A welding robot's cables enter through its cast base and turn upward under the deck. The base is open underneath, and this part closes that opening.

- The opening is 295 mm across. Round it lies a recess 330 mm across and 5 mm deep, measured up from the sole on which the robot stands.
- The recess floor has six M5 threads, evenly spaced on a 313 mm circle.
- Nothing may stand below the sole, screw heads included; an M5 button head is 2.75 mm high.
- It carries no load beyond its own weight. The cables are held elsewhere.
- Condensation must be able to run out. Workshop floor, grinding dust.
- It comes off whenever the cables are renewed.
- 400 a year.

Height decides this part. The recess is 5 mm deep and a button head takes 2.75, so the sheet can be 2.25 mm at most. I take 1.9 mm mild steel: 1.9 + 2.75 = 4.65 mm, which leaves 0.35 below the heads before paint.

It is a plain disc, 328 mm across, with 1 mm of room all round in the recess. It laps the opening's edge by 16.5 mm. Six 5.5 mm holes match the threads and leave 4.75 mm of metal to the rim. Since it bears no load, it needs no ribs or bends.

One 6 mm weep hole, 120 mm from the centre, lets condensation out.

The disc is laser-cut, so it needs no tool at 400 a year, and powder-coated against damp from the floor.

CAD program (FreeCAD, mm):

```python
"""Bottom cover."""

import math
import FreeCAD as App
import Part
from FreeCAD import Vector

CLEARANCE = {3: 3.4, 4: 4.5, 5: 5.5, 6: 6.6, 8: 9, 10: 11, 12: 13.5}


def polar(radius, angle, centre=(0, 0)):
    return centre[0] + radius * math.cos(math.radians(angle)), centre[1] + radius * math.sin(math.radians(angle))


def ring(pcd, count, start=0, centre=(0, 0)):
    return [polar(pcd / 2, start + 360 * k / count, centre) for k in range(count)]


def disc(diameter, at=(0, 0)):
    return Part.makeCylinder(diameter / 2, THIN, Vector(at[0], at[1], BOTTOM_SEAT - THIN))


def screw_holes(points, size):
    return [disc(CLEARANCE[size], p) for p in points]


BOTTOM_D, BOTTOM_SEAT, BOTTOM_SCREWS = 328, 5, ring(313, 6)  # the cover under the harness
THIN = 1.9

cover = disc(BOTTOM_D).cut([*screw_holes(BOTTOM_SCREWS, 5), disc(6, (0, -120))])  # with a weep hole

result = cover
Part.show(result)
```
